- The hidden bone of a robot's fixed upper arm; the robot carries a tray on two level forearms.
- Datum: the top face of the forearm's bar, which is aluminium, 20 mm square and permanently joined to this part's lower end.
- At the shoulder it lies against an upright steel plate. An M8 bolt passes through it 375 above the datum, and an M6 bolt 55 below that, both across the robot. The M6 bolt has a 12 mm washer under its head. The plate's own four M5 screws have heads 8.5 mm across, which stand beside the bar: 15 to the front and rear of the M8 bolt, and 15 above and below it.
- The arm must be adjustable by at least 1° up and down, to level the tray, and then stay put.
- Two ribs for the covers slip over it. Each is held by an M4 screw from the outer side, at about 71 and 259 up.
- The covers leave 43 mm across at the elbow.
- Load: 13 N m bending forward, from half of a 5 kg payload, the tray and the forearm.
- Six a year, indoors.

A straight bar does all of this. It is 20 mm square 6061, the forearm's own section, so the two weld neatly all round and the ribs can't turn on it. It is sawn to 395 mm, which leaves 20 mm above the upper bolt.

Bending stress is 13,000 / 1,333 = 10 MPa. Both bolt holes run across the robot, through the middle of the bar's depth, where forward bending stresses it least; at the larger hole the stress is still under 11 MPa. Welding softens 6061, but leaves several times that.

The M8 hole is 8.2 mm and acts as the pivot. The M6 hole is opened to 8.5 mm, so the bar can swing 1.25 mm either way at 55 mm from the pivot: ±1.3°. The plate's screw heads are 0.75 mm from the upright bar, and still about 0.4 mm at full swing, so it can't be made thicker there. Tightening both bolts then holds it by friction.

Two M4 threads, 9 mm deep in the outer face, take the ribs' screws.

The part in build123d (millimetres):

```python
"""Upper arm core."""

import math
from bisect import bisect
from functools import cache
from itertools import accumulate
from build123d import *

PITCH = {2.5: 0.45, 3: 0.5, 4: 0.7, 5: 0.8, 6: 1, 8: 1.25}
SEAM = 1  # each half shell stands this far from the middle plane, on the web of the seam trim
DRAFT = 3  # at the seams of formed shells
RIM_Z, RIM_R, CREASE_Z = 35, 223, 86
BAND_Z, HEM_Z, HEM_TRIM, BAND_LAP = 690, 769, 4, 24
HIP = (135, 101, 101, 2.8)
BAND_HIP = (138.3, 104.3, 104.3, 2.8)
SKIRT = [(RIM_Z, RIM_R, RIM_R, RIM_R, 2), (CREASE_Z, RIM_R, RIM_R, RIM_R, 2), (102, 217, 217, 217, 2), (150, 187, 187, 187, 2), (200, 158, 158, 158, 2),
         (250, 133, 133, 133, 2), (300, 112, 112, 112, 2), (360, 97, 96, 96, 2), (420, 92, 89, 89, 2.1), (480, 96, 87, 87, 2.2), (530, 106, 89, 89, 2.3),
         (580, 119, 94, 94, 2.5), (630, 130, 99, 99, 2.7), (BAND_Z - 10, 135.5, 101.5, 101.5, 2.8), (BAND_Z + BAND_LAP, 135.5, 101.5, 101.5, 2.8)]
BAND = [(BAND_Z, *BAND_HIP), (748, *BAND_HIP), (758, 137, 103, 103, 2.8), (HEM_Z - HEM_TRIM, *HIP)]
TORSO = [(HEM_Z, *HIP), (790, *HIP), (822, 129, 98, 97, 2.8), (857, 121, 94, 91, 2.8), (897, 115, 92, 87, 2.8), (937, 113, 94, 86, 2.8), (977, 119, 104, 89, 2.8),
         (1017, 131, 119, 94, 2.8), (1055, 143, 130, 98, 2.8), (1083, 146, 132, 100, 2.8), (1112, 143, 127, 100, 2.8), (1150, 138, 112, 97, 2.8), (1175, 133, 97, 92, 2.7),
         (1189, 127, 86, 85, 2.6), (1199, 118, 76, 76, 2.5), (1209, 104, 64, 64, 2.35), (1218, 86, 52, 52, 2.2), (1229, 57, 34, 34, 2.1)]
ELBOW_Z = 754
ELBOW_TRIM = 5
ARM = [(155, ELBOW_Z, 203, ELBOW_Z, 29, 3, 2.4), (154, 790, 206, 790, 32, 3, 2.4), (153, 895, 221, 895, 39, 3, 2.3), (154, 975, 231, 980, 43, 3, 2.3), (156, 1030, 237, 1050, 46, 2.8, 2.2),
       (157, 1050, 238, 1105, 47, 2.6, 2.2), (157, 1060, 232, 1143, 48, 2.4, 2.2), (156, 1066, 219, 1166, 48, 2.3, 2.2), (155, 1070, 197, 1180, 48, 2.2, 2.2), (152, 1074, 152, 1188, 48, 2.2, 2.2)]
SOLE_Z, WRIST_Y, WRIST_TRIM = 720, -200, 3
ELBOW_TOP = ELBOW_Z - ELBOW_TRIM - SOLE_Z
TIP = (176, -375, 243, -348)
FOREARM = [(161, 28, 201, 28, ELBOW_TOP, 5, 4), (162, -45, 205, -45, ELBOW_TOP, 5, 4), (166, -105, 222, -105, 36, 5, 2.8), (170, -165, 240, -165, 44, 5, 2.3),
           (172, WRIST_Y + WRIST_TRIM / 2, 246, WRIST_Y + WRIST_TRIM / 2, 46, 5, 2.1)]
HAND = [(172, WRIST_Y - WRIST_TRIM / 2, 246, WRIST_Y - WRIST_TRIM / 2, 46, 5, 2.1), (174, -260, 249, -252, 47, 5, 2.1), (175, -320, 247, -303, 45, 5, 2.1), (*TIP, 41, 5, 2.1)]
BEAM_Z = 1115
CORE = 20
CORE_X = 181
CORE_TAP = 9
LEVEL_BOLT_Z = BEAM_Z - 55
RIB_LEVELS, RIB_T = (3, 16), 14


def smooth(rows, count):
    """Rows at even steps, on curves that pass through the given ones and never overshoot them."""
    steps = [max(math.dist(a[:2], b[:2]), math.dist(a[2:4], b[2:4])) for a, b in zip(rows, rows[1:])]
    rates = [[(v - u) / h for u, v in zip(a, b)] for a, b, h in zip(rows, rows[1:], steps)]
    slopes = [rates[0], *([2 * p * q / (p + q) if p * q > 0 else 0 for p, q in zip(a, b)] for a, b in zip(rates, rates[1:])), rates[-1]]
    run, out = [0, *accumulate(steps)], []
    for s in (run[-1] * i / (count - 1) for i in range(count)):
        k = min(bisect(run, s), len(steps)) - 1
        h = steps[k]
        t = (s - run[k]) / h
        out.append([(1 + 2 * t) * (1 - t) ** 2 * a + t * (1 - t) ** 2 * h * p + t * t * (3 - 2 * t) * b + t * t * (t - 1) * h * q
                    for a, b, p, q in zip(rows[k], rows[k + 1], slopes[k], slopes[k + 1])])
    return out


class Skin:
    """The outer face of a half shell: arches that stand on chords in a base plane. A row is (u0, v0, u1, v1, rise, fullness at 0, fullness at 1)."""

    FINE = 480

    def __init__(self, rows, base, levels, spots=21, crown=0.5, draft=DRAFT):
        self.base, self.grid, self.leans = base, [], []
        for u0, v0, u1, v1, rise, *fullness in smooth(rows, levels):
            chord, fine = math.hypot(u1 - u0, v1 - v0), []
            leans = [math.tan(math.radians(draft)) * min((n - 2) / 0.2, 1) for n in fullness]  # a round arch has its own draft
            for turn in (k * math.pi / self.FINE for k in range(self.FINE + 1)):
                c, s = -math.cos(turn), abs(math.sin(turn))
                n, lean, span = (fullness[0], leans[0], crown) if c < 0 else (fullness[1], -leans[1], 1 - crown)
                r = (abs(c) ** n + s ** n) ** (-1 / n)
                f = crown + span * r * c + lean * rise * r * s * (1 - r * s) ** 4 / chord
                fine.append((u0 + (u1 - u0) * f, v0 + (v1 - v0) * f, rise * r * s))
            run = [0, *accumulate(map(math.dist, fine, fine[1:]))]
            cuts = [(min(bisect(run, s), self.FINE) - 1, s) for s in (run[-1] * k / (spots - 1) for k in range(spots))]
            self.grid.append([Vector(fine[i]) + (Vector(fine[i + 1]) - Vector(fine[i])) * ((s - run[i]) / (run[i + 1] - run[i])) for i, s in cuts])
            self.leans.append(leans)

    def curve(self, i, inset=0):
        """The arch of one level, moved in its own plane so that it lies `inset` under the face."""
        row, low, high = self.grid[i], self.grid[max(i - 1, 0)], self.grid[min(i + 1, len(self.grid) - 1)]
        chord, up, points = (row[-1] - row[0]).normalized(), Vector(0, 0, 1), []
        for j, p in enumerate(row):
            along = up if j == 0 else -up if j == len(row) - 1 else (row[j + 1] - row[j - 1]).normalized()
            inward, step = chord * along.Z - up * along.dot(chord), high[j] - low[j]
            points.append(p + inward * inset * math.hypot(1, step.dot(inward) / step.dot(chord.cross(up))))
        ways = [(chord * lean + up * way) * (points[1] - points[0]).length for lean, way in zip(self.leans[i], (1, -1))]
        return Edge.make_spline(points, ways, parameters=list(range(len(points))), scale=False).transform_shape(self.base.reverse_transform)

    def section(self, i, inset=0, wall=None, foot=0):
        """One level as a face: a wall of that thickness, or else all under the arch, down to `foot` below the base."""
        outer, down = self.curve(i, inset), self.base.z_dir * -foot
        if wall:
            inner = self.curve(i, inset + wall)
            return Face(Wire([outer, Edge.make_line(outer @ 1, inner @ 1), inner, Edge.make_line(inner @ 0, outer @ 0)]))
        ends = [outer @ 1, *([outer @ 1 + down, outer @ 0 + down] if foot else []), outer @ 0]
        return Face(Wire([outer, *(Edge.make_line(a, b) for a, b in zip(ends, ends[1:]))]))

    def sections(self, inset=0, wall=None, foot=0):
        return [self.section(i, inset, wall, foot) for i in range(len(self.grid))]

    def edge(self, end):
        """The shell's edge on the base plane, at the chords' first (0) or last (-1) end."""
        return [self.base.from_local_coords(row[end]) for row in self.grid]

    def seat(self, i, rise=None):
        """Where a screw sits square on the face at level i: `rise` above the base near the chord's last end, or else on the crown."""
        low, arch, high = (self.curve(min(max(k, 0), len(self.grid) - 1)) for k in (i - 1, i, i + 1))
        a, b = 0.5, 0.5 if rise is None else 1
        while b - a > 1e-6:
            t = (a + b) / 2
            a, b = (t, b) if self.base.to_local_coords(arch @ t).Z > rise else (a, t)
        normal = (high @ a - low @ a).cross(arch % a)
        return Plane(arch @ a, z_dir=normal * normal.dot(arch @ a - (arch @ 0 + arch @ 1) / 2)).location


FRONT, REAR, SOLE = Plane.XZ.offset(SEAM), Plane((0, SEAM, 0), x_dir=(-1, 0, 0), z_dir=(0, 1, 0)), Plane.XY.offset(SOLE_Z)


def trunk(rows, base, levels, spots=21, draft=DRAFT):
    return Skin([(-w, z, w, z, (front if base is FRONT else rear) - SEAM, n, n) for z, w, front, rear, n in rows], base, levels, spots, draft=draft)


@cache
def skin(name):
    return {"skirt": lambda: trunk(SKIRT, FRONT, 64), "band": lambda: trunk(BAND, FRONT, 12), "chest": lambda: trunk(TORSO, FRONT, 42), "back": lambda: trunk(TORSO, REAR, 42),
            "arm": lambda: Skin(ARM, FRONT, 34, 17, 0.45), "forearm": lambda: Skin(FOREARM, SOLE, 14, 21, 0.35, 0), "hand": lambda: Skin(HAND, SOLE, 8, 21, 0.35, 0)}[name]()


X = Vector(1, 0, 0)
ON, UNDER = (Align.CENTER, Align.CENTER, Align.MIN), (Align.CENTER, Align.CENTER, Align.MAX)


def at(point, z_dir, x_dir=None):
    return Plane(point, x_dir=x_dir, z_dir=z_dir).location


def bore(places, d, depth):
    """Holes that run from each place along its -z."""
    with Locations(*places):
        Cylinder(d / 2, depth, align=UNDER, mode=Mode.SUBTRACT)


def tap(places, d, depth):
    """Blind threads, with the tap drill's hole beyond them."""
    bore(places, d, depth)
    bore(places, d - PITCH[d], depth + 3 * PITCH[d])


def rib_screw(level):
    return at((CORE_X + CORE / 2 + 4, 0, skin("arm").seat(level).position.Z + RIB_T / 2 + 6), X)


UPPER_CORE_Z = SOLE_Z + CORE
UPPER_CORE_LENGTH = BEAM_Z + 20 - UPPER_CORE_Z
CORE_BOLT_HOLES = [(BEAM_Z, 8.2), (LEVEL_BOLT_Z, 8.5)]  # the lower one is wide for its M6 bolt, to level the tray


def on_upper_core(z):
    return at((CORE / 2, 0, z - UPPER_CORE_Z), X)


with BuildPart() as core:
    Box(CORE, CORE, UPPER_CORE_LENGTH, align=ON)
    for z, d in CORE_BOLT_HOLES:
        bore([on_upper_core(z)], d, CORE)
    tap([on_upper_core(rib_screw(level).position.Z) for level in RIB_LEVELS], 4, CORE_TAP)

result = core.part
```
